- Carries heat from the power transistors' field on a motor drive board down into an aluminium plate.
- Datum: the plate's raised face under the board, z = 0.
- The plate has a pocket there, 22 x 16 mm with 1.5 mm corners and 0.6 mm deep.
- The board's underside lies at z = 1.0, clamped on the plate's bosses, so that gap is fixed.
- Thermal resistance from board to plate: under 2 K/W.
- It must insulate, take up the tolerance of the gap, and not bend the board.
- Replaced whenever the board is changed.
- Three per robot, 9,000 a year.

The gap from pocket floor to board is 0.6 + 1.0 = 1.6 mm and varies with casting and board. Paste would run out of a gap that wide, and a hard pad would bow the board. I choose a soft silicone gap pad filled with ceramic, 3 W/m K and 50 Shore 00, which also insulates.

A 2 mm sheet is squeezed by 0.4 mm, or 20%, so it still touches when the gap is a few tenths larger. The outline is 21.6 x 15.6 mm with 1.5 mm corners, 0.2 mm inside the pocket on each side. It drops in and stays put while the board is lowered, and the squeezed-out material spreads over the pocket's rim.

Its resistance is 0.0016 / (3 x 0.0216 x 0.0156) = 1.6 K/W, without the contact faces. It is die cut from sheet.

The model, in CadQuery:

```python
"""Large thermal pad, before it is squeezed. Its underside, z = 0 here, lies on the pocket's floor, 0.6 below the plate's raised face."""

import cadquery as cq

PAD_T = 2

bridge = (22, 16)  # length and width of the transistors' field

length, width = (size - 2 * 0.2 for size in bridge)

pad = (
    cq.Workplane("XY")
    .rect(length, width)
    .extrude(PAD_T)
    .edges("|Z")
    .fillet(1.5)
)

result = pad
```
